Behind a robot's supply cover, two sockets for plugs from outside need a mounting of their own, so that the cover can come off without disturbing the wires. With the press socket's middle as datum, seen from inside, four M4 posts end at x = -53 and 51 mm and y = -36 and 52 mm. The press socket needs an opening for its 73 x 47 mm insert and four M4 threads at 92 x 42 mm; its flange is 102 x 56 mm. The mains inlet sits at x = -14, y = 46 mm, with a 21 x 19 mm insert, two M4 threads 34 mm apart and a 44 x 28 mm flange. The cover's walls stand at x = -62.5 and y = -42.5 mm, and a breaker begins at x = 66 mm. Plugs are pushed and pulled by hand. We need 300 a year.

A flat plate on the four posts does the job. I cut it by laser from 3 mm DC01. The thickness comes from the sockets' screws: M4 has a pitch of 0.7 mm, so 3 mm gives four turns of thread and saves loose nuts behind the panel, where the wires are.

The outline is 116 x 103 mm with 3 mm corners. It reaches 5 to 10 mm past the middles of the post holes, keeps 3.5 and 1.5 mm from the cover's walls, and stops 9 mm before the breaker. The openings are 74 x 48 and 22 x 20 mm, half a millimetre larger than the inserts all round. A web of 12 mm stays between them, and the two flanges lie 4 mm apart. The post holes are 4.5 mm, to take up the posts' scatter. Zinc plating keeps rust off.

The part in FreeCAD (millimetres):

```python
"""Socket panel. Stands on posts of its own, so that the wiring stays where it is when the cover comes off.

The press socket's middle, the brief's datum, lies here at x = -281, y = -6. z = 0 is the outer face, which takes the sockets' flanges; z points inside, to the posts.
"""

import FreeCAD as App
import Part
from FreeCAD import Vector


def grid(xs, ys):
    return [(x, y) for x in xs for y in ys]


def pair(half, middle=0):
    return (middle - half, middle + half)


CLEAR = {3: 3.4, 4: 4.5, 5: 5.5, 6: 6.6, 8: 9, 10: 11, 16: 18}  # ISO 273 medium
BRACKET_T = 3
# cutout: for the insert, which stands behind the flange
PRESS_SOCKET = {"holes": grid(pair(46), pair(21)), "cutout": (74, 48), "at": (-281, -6)}  # Euromap 67: bulkhead housing of size 32 A with two 25-pole inserts
MAINS_INLET = {"holes": grid(pair(17), [0]), "cutout": (22, 20), "at": (-295, 40)}  # it and the press's socket face the back, where their plugs have room
SOCKET_PANEL, SOCKET_POSTS = (-340, -224, -47, 56), grid((-334, -230), (-42, 46))


def slab(x0, x1, y0, y1, radius, t):
    """A plate on z = 0 with rounded corners."""
    box = Part.makeBox(x1 - x0, y1 - y0, t, Vector(x0, y0, 0))
    return box.makeFillet(radius, [e for e in box.Edges if e.BoundBox.ZLength > t / 2])


def holes(points, d, depth):
    return [Part.makeCylinder(d / 2, depth, Vector(x, y, 0)) for x, y in points]


def shifted(points, by):
    return [(x + by[0], y + by[1]) for x, y in points]


def socket_cutout(socket, t):
    length, width = socket["cutout"]
    x, y = socket["at"]
    return slab(*pair(length / 2, x), *pair(width / 2, y), 2, t)


panel = slab(*SOCKET_PANEL, 3, BRACKET_T)
cuts = holes(SOCKET_POSTS, CLEAR[4], BRACKET_T)
for socket in (PRESS_SOCKET, MAINS_INLET):
    cuts.append(socket_cutout(socket, BRACKET_T))
    cuts += holes(shifted(socket["holes"], socket["at"]), 4, BRACKET_T)

result = panel.cut(cuts)
Part.show(result)
```
